An air cylinder swings a robot's gripper through 90°. The link joins its piston rod to the gripper's crank pin, and its length sets when the gripper is level. Datum: the pin's axis.

- Crank pin: 6 mm, in a plain bush of 8 mm outside diameter, 8 mm long.
- The pin sits in a slot 8.4 mm wide, its floor 11 mm beyond the pin. The cheeks reach about 10 mm round it, and the link swings between them.
- Rod: M10 × 1.25, tip 23 mm from the pin, threaded for 22 mm, with a 5 mm lock nut.
- Force: up to 643 N, push or pull.
- Works over the mould, in warm, damp air; no flaking finish. 60 a year.

Plating could flake into the mould, so I use bare stainless. Grade 303 turns and taps well, and the load is small.

The link is a 14 mm bar, 46 mm long. One end is tapped M10 × 1.25, 18 mm deep. The rod enters 16 mm of that. Behind the lock nut 1 mm of the rod's thread is left, so the link can be screwed that much further in when the level is set. The lock nut then holds it.

The other end has to enter the slot. It is milled to 8 mm thick, which leaves 0.2 mm on each side and matches the bush. The flats run back 13 mm from the pin, so the full 14 mm body stays clear of the cheeks through the swing. The end reaches 7 mm beyond the pin and is chamfered, clear of the slot's floor.

An 8 mm reamed hole takes the bush. The round bar leaves 3 mm of metal on each side at mid-width and less at the flats, about 41 mm² in all, so 643 N gives 16 MPa.

The part in build123d (millimetres):

```python
"""Wrist link. Lengthens the cylinder's rod to the gripper's crank pin; its eye is the origin."""

from build123d import *

LINK_L = 68
LINK_START = 29
ROD_M = 10
ROD_PITCH = 1.25
LINK_D, LINK_EYE_W, LINK_FLATS = 14, 8, 13
LINK_THREAD, LINK_CORE, LINK_NOSE = 18, 8.8, 2.5  # level is set by this thread, with the piston against the rear cap
JAW_BUSH = 8
LEAD_IN = 0.5
RIGHT = (1, 0, 0)
BACK = (0, 1, 0)
UP = (0, 0, 1)
DOWN = (0, 0, -1)
HANG = (Align.CENTER, Align.CENTER, Align.MAX)
SIDES = (-1, 1)


def spot(x, y, z, up=UP, along=None):
    """A place whose z points along up."""
    return Location(Plane((x, y, z), x_dir=along or (BACK if up[0] else RIGHT), z_dir=up))


def slab(x0, x1, y0, y1, z0, z1, mode=Mode.ADD):
    with Locations(((x0 + x1) / 2, (y0 + y1) / 2, (z0 + z1) / 2)):
        Box(abs(x1 - x0), abs(y1 - y0), abs(z1 - z0), mode=mode)


def rod(d, z0, z1, place=Location(), mode=Mode.ADD):
    with Locations(place * Pos(0, 0, (z0 + z1) / 2)):
        Cylinder(d / 2, abs(z1 - z0), mode=mode)


def drill(places, d, deep):
    with Locations(*places):
        Cylinder(d / 2, deep, align=HANG, mode=Mode.SUBTRACT)


def countersink(places, d, mouth):
    with Locations(*places):
        Cone(d / 2, mouth / 2, (mouth - d) / 2, align=HANG, mode=Mode.SUBTRACT)


def seat(places, d, deep):
    """A reamed or bored hole with its lead-in."""
    drill(places, d, deep)
    countersink(places, d, d + 2 * LEAD_IN)


mouth = [spot(0, 0, LINK_START - LINK_L, DOWN)]
with BuildPart() as link:
    rod(LINK_D, LINK_START - LINK_L, LINK_D / 2)
    chamfer(link.edges().group_by(Axis.Z)[-1], LINK_NOSE)
    for way in SIDES:
        slab(way * LINK_EYE_W / 2, way * LINK_D, -LINK_D, LINK_D, -LINK_FLATS, LINK_D, Mode.SUBTRACT)
    seat([spot(LINK_EYE_W / 2, 0, 0, RIGHT)], JAW_BUSH, LINK_EYE_W)
    drill(mouth, ROD_M, LINK_THREAD)
    drill(mouth, LINK_CORE, LINK_THREAD + 2 * ROD_PITCH)

result = link.part
```
